- Fixes the driven end of a horizontal ball screw under a beam, and carries its motor.
- Datum: screw axis; z along it toward the nut, from the screw's shoulder; y horizontal, toward the back.
- Beam: flat underside 30 above the axis, holes of 5.5 at z = -7, y = 1 and 12.
- Two 6001 bearings (12 × 28 × 8) lie side by side from z = 0 to -16. From the shoulder toward the nut the screw is 16 in diameter.
- A motor lantern, 57 square, comes from the -z side. Its spigot of 27.9 presses on the outer rings; its four M5 screws lie on a 47.14 square.
- The nut ends its travel against a rubber buffer with an M4 stud, 19 below the axis.
- Thrust: up to 141 N either way.
- Room: a carriage passes at y = -33, a cover lies at y = 32.
- 60 a year.

The bearing seat must be parallel to the beam's face and in line with the motor, so the block is milled from 6061 and its seat bored. It is 57 mm wide like the lantern, which leaves 4.5 mm to the carriage and 3.5 mm to the cover.

The seat has 28 mm bore and is 18 mm deep, 2 mm more than the two bearings, so the lantern's spigot enters and clamps the outer rings. They stop against a lip 4 mm thick with a hole of 23 mm, which clears the inner rings and the screw.

Two M5 threads in the top hang the block from the beam. They lie midway along its 22 mm, 11 mm from either edge. Thrust tips the block with 141 × 30 N mm, so each screw takes 141 × 30/11/2 = 192 N. Four M5 threads hold the motor, and an M4 through thread takes the buffer.

The model, in build123d:

```python
"""Traverse bearing block; x points down."""

from build123d import *

CAGE_Y = (48, 362)
SLIDER_T = 20
RAIL_H = 40
SLIDER_BACK = CAGE_Y[1] + SLIDER_T
FRAME_Y = SLIDER_BACK + RAIL_H
FRAME_T = 12
GUIDES_Z = (225, 745)
BEAM_H = 40
SCREW_OFFSET = 33
TRAVERSE_AT = (-265, FRAME_Y + FRAME_T + SCREW_OFFSET, 695)
NUT_PCD = 38
FIXED_BEARING = (12, 28, 8)
SHOULDER_D = 23
BEARING_BLOCK_Z = (-18, 4)
MOTOR_HOLES = [(x, y) for x in (-23.57, 23.57) for y in (-23.57, 23.57)]  # NEMA 23 flange
LANTERN_HALF = 28.5
HANG_X, HANG_HOLES_Y = GUIDES_Z[1] - BEAM_H / 2 - TRAVERSE_AT[2], (1, 12)  # the traverse blocks hang under the beam
NEAR_BUFFERS = [(NUT_PCD / 2, 0), (-NUT_PCD / 2, 0)]
PITCH = {3: 0.5, 4: 0.7, 5: 0.8, 6: 1}
X = Vector(1, 0, 0)
Z = Vector(0, 0, 1)
CUT = Mode.SUBTRACT
BASE = (Align.CENTER, Align.CENTER, Align.MIN)


def rods(points, way, d, length, mode=Mode.ADD):
    with Locations(*[Plane(p, z_dir=way) for p in points]):
        Cylinder(d / 2, length, align=BASE, mode=mode)


def holes(points, way, d, depth):
    rods(points, way, d, depth, CUT)


def cones(points, way, d0, d1, length, mode=CUT):
    with Locations(*[Plane(p, z_dir=way) for p in points]):
        Cone(d0 / 2, d1 / 2, length, align=BASE, mode=mode)


def tapped(points, way, m, depth):
    """Blind tapped holes, drilled 2.5 pitches deeper than the thread."""
    core, drilled = m - PITCH[m], depth + 2.5 * PITCH[m]
    holes(points, way, m, depth)
    holes(points, way, core, drilled)
    cones([Vector(p) + way * drilled for p in points], way, core, 0, 0.3 * core)


def seats(points, way, d, depth, lead=0.5):
    """Bores with a lead-in chamfer."""
    holes(points, way, d, depth)
    cones(points, way, d + 2 * lead, d, lead)


def pads(plane, centres, w, h, radius=0):
    """Rectangles with round corners; at half the width, slots."""
    with BuildSketch(plane) as sketch:
        with Locations(*centres):
            if radius == min(w, h) / 2:
                SlotOverall(max(w, h), min(w, h), rotation=90 * (h > w))
            elif radius:
                RectangleRounded(w, h, radius)
            else:
                Rectangle(w, h)
    return sketch.sketch


def at_z(points, z):
    return [(x, y, z) for x, y in points]


def bearing_block(x, buffer):
    """Carries the pair of fixed bearings and a buffer; x: its two ends."""
    low, high = BEARING_BLOCK_Z
    with BuildPart() as block:
        extrude(pads(Plane.XY.offset(low), [(sum(x) / 2, 0)], x[1] - x[0], 2 * LANTERN_HALF, 2), high - low)
        seats([(0, 0, low)], Z, FIXED_BEARING[1], -low)
        holes([(0, 0, low)], Z, SHOULDER_D, high - low)
        tapped(at_z(MOTOR_HOLES, low), Z, 5, 14)
        holes(at_z([buffer], low), Z, 4, high - low)
    return block.part


with BuildPart() as block:
    add(bearing_block((-HANG_X, LANTERN_HALF), NEAR_BUFFERS[0]))
    tapped([(-HANG_X, y, sum(BEARING_BLOCK_Z) / 2) for y in HANG_HOLES_Y], X, 5, 11.5)

result = block.part
```
